A press brake of 4,500 kg stands on four M20 levelling screws. We need the feet that carry these screws: four a machine, 240 a year.

Each foot sits on the outer face of a steel side plate 38.1 mm thick. Heights count from the plate's lower edge, which touches the floor before levelling. The foot's underside is 10 mm above that edge. The front screws are 90 mm long under the head, with a lock nut 18 mm high on top of the foot, and must still lift the machine by 10 mm. A spanner of 30 mm has to get round that nut beside the plate.

Some customers will also want two M16 floor anchors per foot, with washers of 30 mm.

The frame is stiff, so two diagonal feet may carry everything: 4,500 × 9.81 / 2 = 22 kN each. The pressing force stays inside the frame.

The foot is a short bracket with 22 kN on a screw that stands off the plate. I saw it from S235 flat bar, 63.5 x 50.8 and 150 long, and weld it on. Plain steel is enough: with the screw 40 mm out, 22,000 × 40 / (150 × 50.8² / 6) gives 14 MPa at the plate.

Those 40 mm leave 23 mm between the nut's corners and the plate for the spanner. The nut also sits wholly on the foot.

The M20 thread runs through the full height. A foot 2 mm taller would lift too little: 90 - 10 - 50.8 - 18 leaves 11 mm, and 10 are asked for.

The anchors get plain holes of 18 mm, 48 mm to each side of the screw. Their washers then clear the nut's corners by 16 mm. Thread and holes are cut on the welded frame, so welding can't pull them out of line.

CAD program (OpenSCAD, mm):

```openscad
// Foot. z = 0 is its underside, 10 mm above the side plate's lower edge; x = 0 is the plate's outer face.

$fn = 96;

FOOT_W = 63.5;
FOOT_L = 150;
FOOT_H = 50.8;
FOOT_SCREW_X = 40;
ANCHOR_PITCH = 96;

eps = 0.01;

// A bore along z, through the full height of the foot.
module bore(d) {
    translate([0, 0, -eps])
        cylinder(d = d, h = FOOT_H + 2 * eps);
}

difference() {
    translate([0, -FOOT_L / 2, 0])
        cube([FOOT_W, FOOT_L, FOOT_H]);

    translate([FOOT_SCREW_X, 0, 0])
        bore(20);  // M20

    for (y = [-ANCHOR_PITCH / 2, ANCHOR_PITCH / 2])
        translate([FOOT_SCREW_X, y, 0])
            bore(18);  // for floor anchors
}
```
